Design the finger that a parallel gripper spreads inside oily steel rings, 5 kg and 15 mm thick, with 76 to 80 mm bores and burred edges; a pair must seat the ring squarely and still hold it if it slips. It stands on a jaw whose centre moves from 27.7 to 40.4 mm from the gripper's axis, and about that centre are two 5/16-18 socket screws at ±20.65 mm (heads 11.9 × 7.9 mm, put in from above) and two 3/16 inch dowels at ±10.3 mm, standing 6.2 mm proud. The ring's near face must lie 20 mm or more above the screw heads, with 10 mm free behind the ring, and a blocked jaw can put 1,397 N on the tip. Rental use is rough, and 800 are needed a year.

The finger is milled from solid 42CrMo4, foot first, with the tip and ledge induction hardened against wear from the rings.

A ledge at 47.5 mm seats the ring, 27.6 mm above the screw heads. The gripping face above it is an arc of 34 mm radius, tighter than the smallest bore's 38 mm, so it touches at its middle. It is undercut 0.5 mm at the ledge to clear a burr that points into the bore at the ring's near edge. With no more than that, a burr at the far edge bears on the face, and one that stands out of the near face bears on the ledge; either holds the ring off by its own height. So the face is also cut back 0.5 mm from 60.5 mm up to the lip, and the ledge is grooved 0.5 mm deep along the foot of the face, 2.5 mm wide at the groove's floor, with its outer side sloping up at 30°. Rings with burrs of up to 0.5 mm thus seat squarely. At the middle of the face the floor ends 2 mm past the bore's edge and the lip must draw back 2.7 mm to free the ring, so a square side would hook the burr as the jaws close. A lip 17.5 mm above the ledge stands 2.7 mm proud and catches a slipping ring. Closed, the lips still enter a 76 mm bore with 3.6 mm to spare each side. The tip at 70 mm uses 7.5 mm behind the ring.

The post is 16 × 32 mm: 1,397 N × 55.5 mm gives 57 MPa at its root, leaving plenty for knocks. The ledge ends at 14 mm, just inside the outer screw's head, so the screw drops straight in.

CAD program (OpenSCAD, mm):

```openscad
// Finger.

$fn = 96;
EPS = 0.01;
ARC_FN = 360;  // for the crowns and the groove

LEAD_IN = 0.4;
REAM_STOCK = 0.2;
REAM_RUN_OUT = 0.6;
JAW_SCREW_PITCH = 41.3;
DOWEL_PITCH = 20.6;
DOWEL_SLIP_D = 4.8;
FINGER_W = 32;
FINGER_H = 70;
FOOT_T = 12;
HEEL_X = -26.5;
HEEL_CROWN = 2.7;
TOE_X = 29.5;
POST_BACK = -11.5;
POST_FRONT = 4.5;
POST_ROOT_R = 0.5;
LEDGE_X = 14;
LEDGE_Z = 41.5;
LEDGE_T = 6;
LEDGE_CHAMFER = 1;
FACE_CROWN = 4;  // both arcs spring from x = 0 at the sides
LIP_CROWN = 6.7;
LIP_H = 5;
UNDERCUT_H = 3.5;  // clears the edge of the work at the ledge
UNDERCUT_DEPTH = 0.5;
CUTBACK_H = 4.5;  // as deep as the undercut, below the lip; clears a burr at the far edge of the work
LEDGE_GROOVE_W = 2.5;  // clears a burr that stands out of the near face; its outer side slopes, so that the burr slides out
LEDGE_GROOVE_DEPTH = 0.5;
LEDGE_GROOVE_ANGLE = 30;
TIP_CHAMFER = 0.8;
LEDGE_EDGE = 0.6;
FINGER_HOLE_D = 8.3;
FINGER_DOWEL_DEPTH = 8;

top = LEDGE_Z + LEDGE_T;
face_r = (pow(FINGER_W, 2) / 4 + pow(FACE_CROWN, 2)) / (2 * FACE_CROWN);

// Holes go down from z = 0.
module flat_hole(d, depth) {
    translate([0, 0, -depth])
        cylinder(h = depth + EPS, d = d);
}

module mouth(d, size = LEAD_IN, angle = 90) {
    translate([0, 0, -size])
        cylinder(h = size + EPS, r1 = d / 2, r2 = d / 2 + (size + EPS) * tan(angle / 2));
}

module reamed_hole(d, depth) {
    flat_hole(d - REAM_STOCK, depth + REAM_RUN_OUT);
    flat_hole(d, depth);
    mouth(d);
}

// A finger's plan between a straight end and an arc.
module crowned(straight, edge, crown) {
    half = FINGER_W / 2;
    rise = crown - edge;  // negative where the arc faces -x
    r = (half * half + rise * rise) / (2 * rise);
    intersection() {
        translate([crown - r, 0])
            circle(abs(r), $fn = ARC_FN);
        polygon([
            [straight, -half], [crown + rise, -half],
            [crown + rise, half], [straight, half]
        ]);
    }
}

module relieved() {
    crowned(POST_BACK, -UNDERCUT_DEPTH, FACE_CROWN - UNDERCUT_DEPTH);
}

function root_arc(x, z, from, to, steps = 24) = [
    for (i = [0:steps])
        let (a = from + (to - from) * i / steps)
            [x + POST_ROOT_R * cos(a), z + POST_ROOT_R * sin(a)]
];

// post and ledge, seen from the side
module post_profile() {
    polygon(concat(
        [[POST_BACK - POST_ROOT_R, FOOT_T - EPS], [POST_FRONT + POST_ROOT_R, FOOT_T - EPS]],
        root_arc(POST_FRONT + POST_ROOT_R, FOOT_T + POST_ROOT_R, 270, 180),
        root_arc(POST_FRONT + POST_ROOT_R, LEDGE_Z - POST_ROOT_R, 180, 90),
        [
            [LEDGE_X, LEDGE_Z], [LEDGE_X, top - LEDGE_EDGE],
            [LEDGE_X - LEDGE_EDGE, top], [POST_BACK, top]
        ],
        root_arc(POST_BACK - POST_ROOT_R, FOOT_T + POST_ROOT_R, 0, -90)
    ));
}

// post and ledge from above, with the ledge's corners chamfered
module post_plan() {
    half = FINGER_W / 2;
    back = POST_BACK - 2 * POST_ROOT_R;
    polygon([
        [back, -half],
        [LEDGE_X - LEDGE_CHAMFER, -half],
        [LEDGE_X + LEDGE_CHAMFER, -half + 2 * LEDGE_CHAMFER],
        [LEDGE_X + LEDGE_CHAMFER, half - 2 * LEDGE_CHAMFER],
        [LEDGE_X - LEDGE_CHAMFER, half],
        [back, half]
    ]);
}

module post() {
    difference() {
        intersection() {
            rotate([90, 0, 0])
                linear_extrude(FINGER_W + 2, center = true)
                    post_profile();
            linear_extrude(FINGER_H)
                post_plan();
        }
        // sunk out to the groove's sloping side; the post then stands in it
        translate([FACE_CROWN - UNDERCUT_DEPTH - face_r, 0, top])
            mouth(2 * (face_r + LEDGE_GROOVE_W), LEDGE_GROOVE_DEPTH, 180 - 2 * LEDGE_GROOVE_ANGLE, $fn = ARC_FN);
    }
}

module lip() {
    hull() {
        linear_extrude(LIP_H - TIP_CHAMFER)
            crowned(POST_BACK, 0, LIP_CROWN);
        linear_extrude(LIP_H)
            offset(delta = -TIP_CHAMFER)
                crowned(POST_BACK, 0, LIP_CROWN);
    }
}

difference() {
    union() {
        linear_extrude(FOOT_T)
            crowned(TOE_X, HEEL_X + HEEL_CROWN, HEEL_X);
        post();
        // undercut and cutback
        translate([0, 0, LEDGE_Z])
            linear_extrude(FINGER_H - LIP_H - LEDGE_Z + EPS)
                relieved();
        // gripping face
        translate([0, 0, top + UNDERCUT_H])
            linear_extrude(FINGER_H - LIP_H - CUTBACK_H - UNDERCUT_H - top)
                crowned(POST_BACK, 0, FACE_CROWN);
        translate([0, 0, FINGER_H - LIP_H])
            lip();
    }

    // holes from under the foot
    mirror([0, 0, 1]) {
        for (way = [-1, 1])
            translate([way * JAW_SCREW_PITCH / 2, 0, 0])
                flat_hole(FINGER_HOLE_D, FOOT_T + EPS);
        translate([DOWEL_PITCH / 2, 0, 0]) {
            flat_hole(DOWEL_SLIP_D, FOOT_T + EPS);
            mouth(DOWEL_SLIP_D);
        }
        translate([-DOWEL_PITCH / 2, 0, 0])  // blind under the post
            reamed_hole(DOWEL_SLIP_D, FINGER_DOWEL_DEPTH);
    }
}
```
